Linear actuators raise the wet tools of a floor-cleaning robot. Each end of each actuator needs a pin, one design for all four places.

The actuator's eye is 21 mm wide with an 8.05 mm bore. It sits between two 6 mm steel plates whose inner faces are 22 mm apart, with holes of 8.4 mm. In two of the places the holes are slots in which the pin slides.

The pull is 900 N at most; the eye rocks by a few degrees. Water and detergent drip on the joint. A mechanic must be able to draw the pin out to one side with hand tools. Keep within 30 mm of the eye's middle on both sides. Yearly need: 800.

The pin crosses 34 mm of plates and gap. I make the grip 34.8 mm, so that it stays loose enough to slide in the slots. A 12 mm head, 2.5 mm thick, holds one side, which is wider than the 8.4 mm slot. At the other end a groove of 6 mm diameter takes a spring clip. Clip off, the pin draws out by its head.

The diameter is 7.95 mm, a running fit in the eye. With 450 N at each plate, the bending moment in the middle is 450 × (14 - 5.25) = 3,940 N mm, or 80 MPa. That is low enough for stainless 303, which resists the detergent and turns freely.

All features are round on one axis, so the pin is turned, grooved and parted from bar. Beyond the groove, 3 mm of tail backs the clip, and its chamfered end finds the holes.

CAD program (FreeCAD, mm):

```python
"""Eye pin. It stands on z, with z = 0 under the head, where it bears on a plate; the eye's middle is at z = 17."""

import FreeCAD as App
import Part
from FreeCAD import Vector

CLEVIS_X = 11
CLEVIS_T = 6
EYE_D = 8
PIN_HEAD, PIN_GRIP, PIN_TAIL, CLIP = (12, 2.5), 2 * (CLEVIS_X + CLEVIS_T) + 0.8, 3, (6, 12, 0.7)


def profile(points):
    """The half section of a round piece, from diameters and heights."""
    corners = [Vector(d / 2, 0, z) for d, z in points]
    return Part.Face(Part.makePolygon(corners + corners[:1]))


EYE_PIN_D = EYE_D - 0.05

(head, head_l), groove_end = PIN_HEAD, PIN_GRIP + CLIP[2] + 0.05
pin = profile([(0, -head_l), (head, -head_l), (head, 0), (EYE_PIN_D, 0), (EYE_PIN_D, PIN_GRIP), (CLIP[0], PIN_GRIP), (CLIP[0], groove_end), (EYE_PIN_D, groove_end),
               (EYE_PIN_D, groove_end + PIN_TAIL - 0.8), (EYE_PIN_D - 1.6, groove_end + PIN_TAIL), (0, groove_end + PIN_TAIL)]).revolve(Vector(0, 0, 0), Vector(0, 0, 1), 360)

result = pin
Part.show(result)
```
